- Intermediate shaft of a two-stage gearbox: it carries the first-stage wheel and drives the output gear.
- Positions along the shaft, forward positive:
  - rear bush, 3 mm bore, z = -12 to -8
  - wheel, 4.5 mm bore and 4 mm wide, z = -7.5 to -3.5, pressed on from the rear
  - output gear, 65 teeth, module 0.4, unshifted, z = 0 to 5.5
  - front bush, 3 mm bore, z = 6 to 12
- Output gear's axis: 15.8 mm away. Reduction: 5:1.
- Torque 0.27 Nm at peak; up to 4,000 rpm; greased.
- The bushes also locate the shaft endways.
- Quantity: 5,000 a year.

A 5:1 reduction onto 65 teeth leaves 13 teeth with a 4.6 mm root. A separate pinion on a 3 mm shaft would have only 0.8 mm of rim, so the teeth are cut on the shaft itself.

- A +0.5 shift avoids undercut and sets the 15.8 mm centres.
- Tooth force is 0.27 Nm / 2.6 mm = 104 N at peak. 16MnCr5 is case-hardened for hard flanks over a tough core.
- The teeth run from z = 5.5 back to -3.5, past the mesh, so their rear end is the wheel's shoulder.
- The wheel seat is 4.52 mm, a 0.02 mm press. It and the 4.5 mm collar in front lie under the tooth root, so the hob runs out at both ends.
- Pivots are ground to 2.97 mm. Their shoulders stand 0.2 mm off each bush, which gives 0.4 mm of float.

The part in CadQuery (millimetres):

```python
"""Layshaft."""

from math import acos, cos, pi, radians, sin, tan
import cadquery as cq

LEAD_IN = 0.3
MODULE = 0.4
LAY_TEETH = 13
SHIFT, BACKLASH, PRESSURE_ANGLE = 0.5, 0.03, 20  # the shaft's teeth are shifted out
WHEEL_Z, WHEEL_W, WHEEL_BORE = -7.5, 4, 4.5
PRESS = 0.02
LAY_D = 3
LAY_REAR_Z, LAY_REAR_L = -8, 4
LAY_FRONT_Z, LAY_FRONT_L = 6, 6
LAY_TEETH_END, LAY_FLOAT, LAY_PLAY = 5.5, 0.2, 0.03


def half_section(*corners):
    """The section of a round piece, from corners (diameter, z)."""
    return cq.Workplane("XZ").polyline([(d / 2, z) for d, z in corners]).close()


def round_body(*steps):
    """A solid about z through steps (diameter, z): here, either end of the shaft."""
    ends = [(0, z) for d, z in (steps[-1], steps[0]) if d]
    return half_section(*steps, *ends).revolve(360, (0, 0, 0), (0, 1, 0))


def tip_diameter(teeth, shift):
    return MODULE * (teeth + 2 + 2 * shift)


def gear_outline(teeth, shift, z):
    """Involute spur teeth, one of them on +x."""
    alpha = radians(PRESSURE_ANGLE)
    pitch = MODULE * teeth / 2
    base, tip, root = pitch * cos(alpha), tip_diameter(teeth, shift) / 2, pitch - MODULE * (1.25 - shift)
    thickness = MODULE * (pi / 2 + 2 * shift * tan(alpha)) - BACKLASH

    def polar(r, angle):
        return r * cos(angle), r * sin(angle)

    def flank(r, tooth, side):
        roll = acos(min(base / r, 1))
        angle = 2 * pi * tooth / teeth + side * (thickness / (2 * pitch) + tan(alpha) - alpha - tan(roll) + roll)
        return polar(r, angle)

    foot = max(base, root)
    radii = [foot + (tip - foot) * share for share in (0, 0.15, 0.4, 0.7, 1)]
    outline = cq.Workplane("XY", origin=(0, 0, z)).moveTo(*flank(root, 0, -1))
    for k in range(teeth):
        if root < base:
            outline = outline.lineTo(*flank(base, k, -1))
        outline = (
            outline.spline([flank(r, k, -1) for r in radii[1:]], includeCurrent=True)
            .threePointArc(polar(tip, 2 * pi * k / teeth), flank(tip, k, 1))
            .spline([flank(r, k, 1) for r in radii[-2::-1]], includeCurrent=True)
        )
        if root < base:
            outline = outline.lineTo(*flank(root, k, 1))
        outline = outline.threePointArc(polar(root, 2 * pi * (k + 0.5) / teeth), flank(root, k + 1, -1))
    return outline.close()


def layshaft_steps(stock=0):
    """Corners (diameter, z) of the layshaft from either end to its teeth; stock is left on the seats for grinding."""
    pivot, wheel_seat = LAY_D - LAY_PLAY + stock, WHEEL_BORE + PRESS + stock
    rear, front = LAY_REAR_Z + LAY_FLOAT, LAY_FRONT_Z - LAY_FLOAT
    start, end = LAY_REAR_Z - LAY_REAR_L, LAY_FRONT_Z + LAY_FRONT_L
    lead = LEAD_IN + stock / 2
    behind = [(pivot - 2 * lead, start), (pivot, start + lead), (pivot, rear), (wheel_seat - 2 * lead, rear), (wheel_seat, rear + lead), (wheel_seat, WHEEL_Z + WHEEL_W)]
    ahead = [(pivot - 2 * lead, end), (pivot, end - lead), (pivot, front), (WHEEL_BORE, front), (WHEEL_BORE, LAY_TEETH_END)]
    return behind, ahead


behind, ahead = layshaft_steps()
result = (
    gear_outline(LAY_TEETH, SHIFT, WHEEL_Z + WHEEL_W)
    .extrude(LAY_TEETH_END - WHEEL_Z - WHEEL_W)
    .union(round_body(*behind))
    .union(round_body(*ahead))
)
```
